Inside a tracked robot's hull, water parts at the rear sit right behind two drive motors. Something must keep leaks and rain off the motors and the battery ahead of them. One a year.

With y from the nose, z from the ground and x from the centreline: the motors' rear sides reach y 343 and their tops z 141. The pump's base starts at y 349. Rain drips in from vents above, anywhere behind y 300. An electronics shelf starts at y 360, z 205, and the deck's underside is at z 214. The hull sides' inner faces are at x ±102. The floor's top is at z 65.5, with side flanges up to z 86 whose inner faces are at x ±100.5. Screws can come up through the floor at x ±70, y 338 (M3). Motor and battery leads with their plugs must pass near x 0, z 156, through a grommet for a 25 mm hole.

Only 6 mm is free between motors and pump, so the wall must be thin. A 1 mm aluminium sheet from y 346 to 347 leaves 3 mm to the motors and 2 mm to the pump.

The same sheet also makes the roof. At z 178 it bends forward and rises to an eave at y 282, z 208, well ahead of the first drips. Water that lands on it runs back over the knee and falls behind the wall, through the 13 mm gap in front of the shelf.

A 17 mm foot turns forward onto the floor, on the dry side. It holds two M3 clinch nuts, so the screws go in from below and need no room for a key inside. The guard is 203 mm wide and clears each hull side by 0.5 mm. Its lower corners are notched round the floor's flanges. This leaves a slot 1.5 mm wide and about 20 mm high in each corner, right down to the floor, and a puddle would run through there and under an unsealed foot to the battery. So when the guard is fitted, its foot is bedded in neutral-cure silicone sealant, which doesn't attack aluminium, and both slots are filled with it up to z 86.5. To take the guard out again, the sealant must be cut. The grommet's hole sits at z 156, far above any puddle.

It is laser-cut; the foot is folded first, then the roof.

The part in CadQuery (millimetres):

```python
"""Splash guard. Parts the wet bay from motors and battery, and roofs the motors under the vents"""

import math
import cadquery as cq

CLINCH_HOLE = {3: 4.2, 4: 5.4}
SKIN_BEND = 1
HULL_X = 102  # inner faces of the hull sides
FLOOR_Z = 64
FLOOR_T = 1.5
FLOOR_BEND = 1.5
FLOOR_LIP_Z = 86
BIG_GROMMET = (25, 19)
SPLASH_T, SPLASH_Y, SPLASH_KNEE, SPLASH_EAVE, SPLASH_FOOT, SPLASH_SCREW, SPLASH_GROMMET_Z = 1, 347, 178, (282, 208), 17, (70, 338), 156

foot, half = FLOOR_Z + FLOOR_T, HULL_X - 0.5
eave_y, eave_z = SPLASH_EAVE
slope = math.atan2(eave_z - SPLASH_KNEE, SPLASH_Y - eave_y)
inner_y = SPLASH_Y - SPLASH_T
inner_knee = SPLASH_KNEE + SPLASH_T * math.tan(slope) - SPLASH_T / math.cos(slope)

guard = (
    cq.Workplane("YZ")
    .polyline([
        SPLASH_EAVE,
        (SPLASH_Y, SPLASH_KNEE),
        (SPLASH_Y, foot),
        (SPLASH_Y - SPLASH_FOOT, foot),
        (SPLASH_Y - SPLASH_FOOT, foot + SPLASH_T),
        (inner_y, foot + SPLASH_T),
        (inner_y, inner_knee),
        (eave_y - SPLASH_T * math.sin(slope), eave_z - SPLASH_T * math.cos(slope)),
    ])
    .close()
    .extrude(half, both=True)
    .edges("|X and >>Y[-2]").fillet(SKIN_BEND)
    .edges("|X and >Y").fillet(SKIN_BEND + SPLASH_T)
)

guard = (
    guard.copyWorkplane(cq.Workplane("XZ", origin=(0, SPLASH_Y, 0)))
    .pushPoints([(side * HULL_X, FLOOR_Z) for side in (-1, 1)])
    .rect(2 * (FLOOR_T + FLOOR_BEND), 2 * (FLOOR_LIP_Z + 0.5 - FLOOR_Z))  # round the floor's flanges; sealant fills the slots beside them
    .cutBlind(SPLASH_FOOT)
)

guard = (
    guard.copyWorkplane(cq.Workplane("XY", origin=(0, 0, foot + SPLASH_T)))
    .pushPoints([(side * SPLASH_SCREW[0], SPLASH_SCREW[1]) for side in (-1, 1)])
    .hole(CLINCH_HOLE[3], SPLASH_T)
    .copyWorkplane(cq.Workplane("XZ", origin=(0, SPLASH_Y, SPLASH_GROMMET_Z)))
    .circle(BIG_GROMMET[0] / 2)
    .cutBlind(SPLASH_T)
)

result = guard
```
